A guide roller keeps a cleaning robot on a tilted row by rolling along the module's edge. This part hangs the roller's block from the frame and also holds a limit switch.

Datum: x outward from the frame plate, z up from the running plane, y from the part's centre plane. The plate has 5.5 holes at z = 105 and 145, reachable only from behind. It is backed by a stiff flange from z = 95 to 155; below that sits a wheel bearing that mustn't be pushed out of line.

The roller block comes up to z = 24 under your part, with a cheek beside it at 5 from the centre plane. It has a plain 5.5 cross hole, for an M5 screw and nut, at x = 25.5, z = 30.5, and a heel face at x = 32 with an M6 thread at z = 17. The switch lies flat on one side at y = 5 or -5, on M4 screws at x = 16, z = 85 and 125. A belt cover stands 7 from the centre plane on the other, from z = 40 up.

The roller pushes outward with 340 N at z = -17. Make 600 a year, half with the switch on each side.

The 340 N act 122 mm below the lower screw, so that is where the bracket must be deepest. I cut it from 10 mm 6061 plate, milled and black anodised: 10 thick fits between switch and belt cover.

It is 30 deep at the lower screw and tapers to 21 below. The M5 threads are blind, 11 deep, which leaves the outer half whole: 41.5 N·m on about 890 mm³ is 47 MPa. From z = 92 down, the back stands 1 mm off the plate, so the load enters where the flange backs it and not beside the wheel bearing.

At the bottom an arm, 13 high, lies on the roller block; it is stressed to about 60 MPa. It ends in an 8 mm lug behind the block's heel. The lug backs the block against the outward push, and an M6 screw through it draws the heel tight. The lug is stressed most: the block tips on its lower edge, at z = 10, against the cross screw at z = 30.5, which puts 340 × 47.5 / 20.5 = 790 N on that edge. At the lug's root, 6.5 thick beside the corner relief, that is 11 N·m on 70 mm³, or about 157 MPa. So the plate must be 6061-T6, which yields at about 240 MPa. The M5 cross screw clamps the cheek. The switch's M4 threads go right through, so one part serves both sides.

The part in CadQuery (millimetres):

```python
"""Fixed bracket, drawn lying down: x points outward from the frame plate, y is the height above the running plane (the brief's z), and z runs across the thickness from the centre plane (the brief's -y)."""

import math
import cadquery as cq

CLEAR = {3: 3.4, 4: 4.5, 5: 5.5, 6: 6.6, 8: 9}
PITCH = {3: 0.5, 4: 0.7, 5: 0.8, 6: 1, 8: 1.25}
OUTER_X = 585
OUTER_T = 6
OUTER_FACE = OUTER_X + OUTER_T
BEAM_Z = 115
BEAM_W = 20
GUSSET_H = 60
GUSSET_Z = BEAM_Z + BEAM_W / 2
GUIDE_X = 605
SHOE_HEEL = 18
HANGER_T, HANGER_W, HANGER_FOOT, HANGER_ARM, HANGER_TOP, HANGER_TIP = 10, 30, 24, 13, 153, 22
HANGER_SCREW_ZS, HANGER_THREAD = (GUSSET_Z - BEAM_W, GUSSET_Z + BEAM_W), 11
HANGER_SEAT, HANGER_RELIEF = GUSSET_Z - GUSSET_H / 2, 1     # below the flange that backs the plate, the bracket stands clear of the plate, and of the wheel's bearing in it
LUG_T = 8
LUG_FOOT = 10
LUG_RELIEF = 1.5
JACK_Z = 17
SHOE_SCREW_X, SHOE_SCREW_Z = 616.5, HANGER_FOOT + HANGER_ARM / 2
SWITCH_W = 30
SWITCH_SCREW_ZS = (85, 125)
SWITCH_X = OUTER_FACE + HANGER_RELIEF


def drill_depth(size, depth):
    return depth + 3 * PITCH[size]


def blind_thread(size, depth):
    """A tapped hole down from z = 0, with the tap drill's run-on and point."""
    core, floor = (size - PITCH[size]) / 2, drill_depth(size, depth)
    return (
        cq.Workplane("XZ")
        .polyline([(0, 0), (0, -floor - core * math.tan(math.radians(31))), (core, -floor), (core, -depth), (size / 2, -depth), (size / 2, 0)])
        .close()
        .revolve(360, (0, 0), (0, 1))
    )


def lug_x():
    """The lug's face, from the frame plate: hard against the roller block's heel."""
    return GUIDE_X + SHOE_HEEL - OUTER_FACE


def hanger_outline():
    """Origin: on the frame plate's outer face, in the running plane. The arm runs on to a lug that backs the roller block against the roller's load."""
    arm, lug = HANGER_FOOT + HANGER_ARM, lug_x()
    rounded = [(lug + LUG_T, arm), (HANGER_TIP, arm), (HANGER_W, SWITCH_SCREW_ZS[0]), (HANGER_W, SWITCH_SCREW_ZS[1]), (HANGER_TIP, HANGER_TOP)]
    seat = [(0, HANGER_TOP), (0, HANGER_SEAT), (HANGER_RELIEF, HANGER_SEAT - 3 * HANGER_RELIEF), (HANGER_RELIEF, HANGER_FOOT)]
    heel = (lug, HANGER_FOOT)
    return (
        cq.Sketch()
        .polygon([heel, (lug, LUG_FOOT), (lug + LUG_T, LUG_FOOT), *rounded, *seat, heel])
        .vertices()
        .filter(lambda v: any(math.hypot(v.X - x, v.Y - y) < 0.01 for x, y in rounded))
        .fillet(5)
        .reset()
        .push([heel])
        .circle(LUG_RELIEF, mode="s")
        .reset()
    )


SWITCH_HOLES = [(SWITCH_X + SWITCH_W / 2 - OUTER_FACE, z) for z in SWITCH_SCREW_ZS]

bracket = (
    cq.Workplane("XY")
    .placeSketch(hanger_outline())
    .extrude(HANGER_T / 2, both=True)
    .faces(">Z")
    .workplane(origin=(0, 0, 0))
    .pushPoints([(SHOE_SCREW_X - OUTER_FACE, SHOE_SCREW_Z)])
    .hole(CLEAR[5])
    .pushPoints(SWITCH_HOLES)
    .hole(4)
)
for z in HANGER_SCREW_ZS:
    bracket = bracket.cut(blind_thread(5, HANGER_THREAD).rotate((0, 0, 0), (0, 1, 0), -90).translate((0, z, 0)))
bracket = bracket.cut(cq.Workplane("YZ", origin=(lug_x(), JACK_Z, 0)).circle(CLEAR[6] / 2).extrude(LUG_T))

result = bracket
```
